Top housing of a pocket camera drone. Datum: body axis, nose +X, heights above ground, mm.
- Belly below, rim radius 19.2 at height 9.7. Frame inside, radius 18.1 at the same height; at the tail its sill, 8.2 wide, runs out to 19.2 and closes the shell up to 12.8, under the socket. Four posts at radius 23 (45°, then every 90°), bore 3.05, top 17.1, shoulder 15.4; 1.4 x 5 screws rise from seats at 14.4.
- Arms turn 100° on those axes: barrel 8.6 across, bore 6.25, top 19.15; collar 10.2 across, beam 4.6 wide. A key on the frame stops each arm at both ends, and its motor leads pass inward behind the barrel. Folded, one motor pod comes to X 20.74, close before the camera. A sprung tooth, radius 2.66, 213° round from the arm, must hold each open and folded.
- Camera: 6 x 6 body, front at X 17.8, height 15.2; lens 4.6.
- Video module: 20 x 16 x 0.8, underside 19.2, screws 1.4 x 3 at (7, -4.2) and (-7.3, 3.3). It sheds 0.8 W to a 21 disc above.
- Tail: micro-B socket 7.5 wide, 13.25 to 15.7, mouth at X -18.05; switch lever 16.7 to 17.7.
- Propellers sweep above 23.5.

It must survive 1 m drops. 200,000 a year.

The shell closes four hinges as well as covering the electronics, so the caps decide its shape. It is injection-moulded ABS, with side walls from 0.9 mm at the rim to about 1.4 mm at the waist.

Each cap's underside is at 19.3 mm, 0.15 mm over the barrel. From it hangs a journal with 0.15 mm play. A notch in the journal catches the arm's tooth when open, and a long ramp holds it folded. Below that, a 2.9 mm boss lands on the post's shoulder and takes the screw. The caps top out at 20.8 mm, under the propellers.

The crown is flat inside for the heat disc, with 16 louvres round it to let warm air out. Two bosses, placed unevenly, carry the video module one way round.

A 7 mm ring surrounds the lens; it needs the mould's only slide. The tail is notched for socket and lever, and flattened so that the USB plug goes further in.

The part in build123d (millimetres):

```python
"""Upper shell."""

import math
from build123d import *

HINGE_R = 23  # centre to each fold hinge
FOLD = 100  # all arms fold anticlockwise, one into each gap
ARM_ANGLES = (0, 90, 180, 270)
WALL = 1
DRAFT, SHUT_OFF = 1, 3  # lean of walls, and of faces on which the mould's halves meet
SEAM_Z = 9.7
WAIST_Z, BODY_R, SIDE_R = 13.8, 19.6, 22
TOP_Z, DOME_Z, CROWN_R, SHOULDER_R = 23.5, 24.4, 53, 4  # the crown is a dome with a flat top
ROOM_R = 18.3  # inside, at the seam
CEILING_Z = 22.3  # flat for the heat spreader
LOUVRES, LOUVRE_R, LOUVRE = 16, 13.4, (4, 1.4)  # air leaves round the heat spreader; the charging lamp shows through one
DIMPLE_D, DIMPLE_DEPTH = 1.6, 0.3  # on the hinge caps whose rotors take the propellers with pips
CAMERA_Z, BEZEL_D, BEZEL_X, LENS_HOLE = 15.2, 7, 20.5, 4.8
CAMERA_SEAT_X = 17.8
USB_NOTCH, USB_NOTCH_Z = 8.4, 16  # at the rear, for a USB micro-B socket
LEVER_NOTCH, LEVER_NOTCH_Z = 6, 18.2  # room for a fingernail each side of the lever
TAIL_FLAT_X = 19.05  # lets a USB micro-B plug go home, 1.3 from the socket's mouth at most
CAP_D, CAP_SHIFT, CAP_Z, CAP_TOP = 10.5, 0.3, 19.3, 20.8
GATEWAY = 7.3  # opening in the shell behind each barrel
BARREL_D = 8.6
COLLAR_D = 10.2
LIP_END_X = -2.4  # the collar's lower lip, under the slot for the leads
BUTTRESS_Y = 5.5  # the folded arm's beam stops on it
LEAD_SLOT_Z = 14.7
SHROUD_R, SHROUD_AT = 4.55, (-0.1, -0.15)  # inside of the shroud, clear of the lifted detent finger
STOP_ANGLE = 326  # a shoulder on the open arm meets the shroud's end squarely, and backs the key
BARREL_BORE, JOURNAL_PLAY = 6.25, 0.15
SPIGOT_Z = 17.3  # the shell's upper journal, which is also the detent's cam
BOSS_D = 2.9
BOSS_Z = 15.4
TOOTH_ANGLE = 213
TOOTH_R = 2.6
TOOTH_FLANK = 8
TOOTH_BACK = 22
TOOTH_PRELOAD = 3.5  # degrees by which the tooth is drawn into the open notch's flank, so that it presses the arm on its stop
RAMP_ANGLE, RAMP_R = 50, 2.8  # the long ramp down to the folded position
HEAD_SEAT_Z = 14.4
SCREW_D = 1.4
SCREW_L = 5
SHORT_SCREW_L = 3
PILOT_D = 1.1
TIP_ROOM = 0.5
BEAM_W = 4.6
COVER_Z = 17.4  # seam of the cover over the leads
VIDEO_T = 0.8
VIDEO_Z = 19.2
VIDEO_SCREWS = ((7, -4.2), (-7.3, 3.3))  # the module fits one way round
HOLDER = 6
SLOPE = math.tan(math.radians(DRAFT))


def polar(r, angle):
    return r * math.cos(math.radians(angle)), r * math.sin(math.radians(angle))


def block(x0, x1, y0, y1, z0, z1, taper=0):
    """A block between six faces; with taper, its sides lean in from z0."""
    with BuildPart() as part:
        with BuildSketch(Plane.XY.offset(z0)):
            with Locations(((x0 + x1) / 2, (y0 + y1) / 2)):
                Rectangle(abs(x1 - x0), abs(y1 - y0))
        extrude(amount=z1 - z0, taper=taper)
    return part.part


def pin(d, z0, z1, taper=0, at=(0, 0)):
    """An upright pin of diameter d at z0; with taper, it narrows toward z1."""
    with BuildPart() as part:
        with BuildSketch(Plane.XZ):
            Polygon((0, z0), (d / 2, z0), (d / 2 - abs(z1 - z0) * math.tan(math.radians(taper)), z1), (0, z1), align=None)
        revolve(axis=Axis.Z)
    return part.part.moved(Location(at))


def running_d(z):
    """The barrel's bore less its play: both journals follow the bore's draft."""
    return BARREL_BORE - JOURNAL_PLAY + abs(z - LEAD_SLOT_Z) * SLOPE


def pilot_hole(mouth, floor, at=(0, 0)):
    """For a tapping screw that comes from below."""
    return pin(PILOT_D + 0.05, mouth, floor, DRAFT * 0.6, at) + pin(SCREW_D + 0.1, mouth, mouth + 0.4, 30, at)


HINGES = [Rot(0, 0, 45 + angle) * Pos(HINGE_R, 0, 0) for angle in ARM_ANGLES]


def shell_skin():
    with BuildPart() as skin:
        with BuildSketch(Plane.XZ) as profile:
            with Locations((BODY_R - SIDE_R, WAIST_Z)):
                Circle(SIDE_R)
            with Locations((0, DOME_Z - CROWN_R)):
                Circle(CROWN_R, mode=Mode.INTERSECT)
            with Locations((0, SEAM_Z)):
                Rectangle(SIDE_R, TOP_Z - SEAM_Z, align=(Align.MIN, Align.MIN), mode=Mode.INTERSECT)
            fillet(profile.vertices().sort_by_distance((BODY_R, TOP_Z, 0))[0], SHOULDER_R)
            fillet(profile.vertices().group_by(Axis.Y)[-1].sort_by(Axis.X)[-1], 3 * SHOULDER_R)
        revolve(axis=Axis.Z)
    return skin.part


def shell_room(extra=0):
    with BuildPart() as room:
        with BuildSketch(Plane.XZ) as profile:
            r, low = ROOM_R + extra, SEAM_Z - 1
            Polygon((0, low), (r + SLOPE, low), (r - (TOP_Z - SEAM_Z) * SLOPE, TOP_Z), (0, TOP_Z), align=None)
            with Locations((0, DOME_Z - CROWN_R)):
                Circle(CROWN_R - WALL + extra, mode=Mode.INTERSECT)
            fillet(profile.vertices().sort_by_distance((BODY_R, TOP_Z, 0))[0], SHOULDER_R - WALL + extra)
            with Locations((0, CEILING_Z + extra)):
                Rectangle(2 * BODY_R, 2, align=(Align.CENTER, Align.MIN), mode=Mode.SUBTRACT)
        revolve(axis=Axis.Z)
    return room.part


def hinge_cap():
    """The upper lug with its neck and the shroud that hangs from it, before the barrel's room is cut."""
    with BuildPart() as cap:
        add(pin(CAP_D + 2 * (CAP_Z - WAIST_Z) * SLOPE, WAIST_Z, CAP_TOP, DRAFT, (0, -CAP_SHIFT)))
        fillet(cap.edges().group_by(Axis.Z)[-1], 0.4)
        add(block(-7, -1.5, -GATEWAY / 2 - WALL, GATEWAY / 2 + 0.7, WAIST_Z, CAP_TOP, DRAFT))
        add(block(-7, -2.9, 0, BUTTRESS_Y, WAIST_Z, COVER_Z, DRAFT))
    return cap.part


def folded(x, y):
    """Where a point of the arm lies when it is folded."""
    return tuple((Rot(0, 0, FOLD) * Pos(x, y)).position)[:2]


def swing_room():
    """The way of the arm's beam and collar under a cap; its sides lean in, and are the stops."""
    reach, flank = CAP_D / 2 + 1.2, BEAM_W / 2 + 0.2  # the buttress meets the beam at the top of its flank
    lip = [folded(LIP_END_X - 0.25, y) for y in (COLLAR_D / 2 - 0.3, 2)]
    buttress = [folded(x, flank) for x in (6.4, 4.8)]
    stop = [polar(r, STOP_ANGLE) for r in (3, reach + 1)]
    with BuildPart() as room:
        with BuildSketch(Plane.XY.offset(WAIST_Z)):
            Polygon((-7.5, lip[0][1]), *lip, *stop, (reach, buttress[0][1]), *buttress, (-3.95, GATEWAY / 2), (-7.5, GATEWAY / 2), align=None)
        extrude(amount=CAP_Z - WAIST_Z, taper=SHUT_OFF)
        fillet(room.edges().group_by(Axis.Z)[-1].sort_by_distance((*polar(CAP_D / 2, STOP_ANGLE), CAP_Z))[0], 1)
    return room.part


def barrel_room():
    """What the arm needs under a cap; the shroud is what it leaves."""
    with BuildPart() as room:
        add(pin(2 * SHROUD_R + (CAP_Z - WAIST_Z) * SLOPE, WAIST_Z, CAP_Z, DRAFT / 2, SHROUD_AT))
        fillet(room.edges().group_by(Axis.Z)[-1], 0.3)
        add(swing_room())
        add(block(-7.5, 0, -GATEWAY / 2 - 0.1, GATEWAY / 2 + 0.1, SEAM_Z - 1, WAIST_Z, DRAFT))
    return room.part


def tooth_outline(angle):
    """The detent's tooth: a steep flank toward the fold, and a long back."""
    root = BARREL_BORE / 2 + 0.2
    return polar(root, angle + TOOTH_FLANK), polar(TOOTH_R, angle), polar(root, angle - TOOTH_BACK)


def hinge_spigot():
    """Under the cap: the barrel's upper journal with the detent's notch and ramp, and the boss that the hinge screw draws into the post."""
    shut, crest = TOOTH_ANGLE + FOLD, running_d(CAP_Z) / 2
    with BuildPart() as spigot:
        add(pin(running_d(CAP_Z + 0.2), CAP_Z + 0.2, SPIGOT_Z, DRAFT / 2))
        chamfer(spigot.edges().group_by(Axis.Z)[0], 0.4)
        with BuildSketch(Plane.XY.offset(SPIGOT_Z)) as cam:
            flank, tip, back = tooth_outline(TOOTH_ANGLE - TOOTH_PRELOAD)
            Polygon(flank, polar(BARREL_D, TOOTH_ANGLE), back, tip, align=None)
            with BuildLine():
                ThreePointArc(polar(crest, shut - RAMP_ANGLE), polar((crest + RAMP_R) / 2, shut - RAMP_ANGLE / 2), polar(RAMP_R, shut + 4))
                Polyline(polar(RAMP_R, shut + 4), polar(crest, shut + TOOTH_FLANK + 4), polar(BARREL_D, shut - RAMP_ANGLE / 2), polar(crest, shut - RAMP_ANGLE))
            make_face()
        extrude(amount=CAP_Z - SPIGOT_Z, dir=(0, 0, 1), mode=Mode.SUBTRACT)
        add(pin(BOSS_D, SPIGOT_Z, BOSS_Z))
        chamfer(spigot.edges().group_by(Axis.Z)[0], 0.3)
    return spigot.part


def louvres():
    with BuildPart() as slots:
        with BuildSketch(Plane.XY.offset(TOP_Z)):
            with PolarLocations(LOUVRE_R, LOUVRES):
                SlotOverall(*LOUVRE)
        extrude(amount=CAP_TOP - 0.5 - TOP_Z, taper=SHUT_OFF)
    return slots.part


def tail_notch():
    with BuildPart() as notch:
        add(block(-BODY_R - 1, -ROOM_R + 2, -USB_NOTCH / 2 - 0.2, USB_NOTCH / 2 + 0.2, SEAM_Z - 1, USB_NOTCH_Z, SHUT_OFF))
        add(block(-BODY_R - 0.5, -ROOM_R + 1.5, -LEVER_NOTCH / 2, LEVER_NOTCH / 2, USB_NOTCH_Z, LEVER_NOTCH_Z, SHUT_OFF))
    return notch.part


with BuildPart() as shell:
    add(shell_skin())
    with BuildSketch(Plane.YZ.offset(CAMERA_SEAT_X)):
        with Locations((0, CAMERA_Z)):
            Circle(BEZEL_D / 2)
    extrude(amount=BEZEL_X - CAMERA_SEAT_X, taper=DRAFT)
    fillet(shell.faces().filter_by(Axis.X).sort_by(Axis.X)[-1].edges(), 0.4)
    with Locations(*HINGES):
        add(hinge_cap())
    add(shell_room(), mode=Mode.SUBTRACT)
    with Locations(*HINGES):
        add(barrel_room(), mode=Mode.SUBTRACT)
        add(hinge_spigot())
        add(pilot_hole(BOSS_Z, HEAD_SEAT_Z + SCREW_L + TIP_ROOM), mode=Mode.SUBTRACT)
    with Locations(*HINGES[0::2]):
        add(pin(DIMPLE_D, CAP_TOP, CAP_TOP - DIMPLE_DEPTH, 45, (2.4, 0)), mode=Mode.SUBTRACT)
    for at in VIDEO_SCREWS:
        add(pin(BOSS_D, VIDEO_Z + VIDEO_T, CEILING_Z + 0.2, -DRAFT, at))
        add(pilot_hole(VIDEO_Z + VIDEO_T, VIDEO_Z + SHORT_SCREW_L + TIP_ROOM, at), mode=Mode.SUBTRACT)
    add(louvres(), mode=Mode.SUBTRACT)
    add(tail_notch(), mode=Mode.SUBTRACT)
    add(block(-BODY_R - 2, -TAIL_FLAT_X, -USB_NOTCH, USB_NOTCH, TOP_Z, WAIST_Z, DRAFT), mode=Mode.SUBTRACT)
    add(block(CAMERA_SEAT_X - 0.05, ROOM_R + 0.3, -HOLDER / 2 - 0.2, HOLDER / 2 + 0.2, CAMERA_Z + HOLDER / 2 + 1, CAMERA_Z - HOLDER / 2, DRAFT / 2))  # seat of the camera
    with BuildSketch(Plane.YZ.offset(CAMERA_SEAT_X - 1)):
        with Locations((0, CAMERA_Z)):
            Circle(LENS_HOLE / 2)
    extrude(amount=BEZEL_X - CAMERA_SEAT_X + 2, mode=Mode.SUBTRACT)

result = shell.part
```
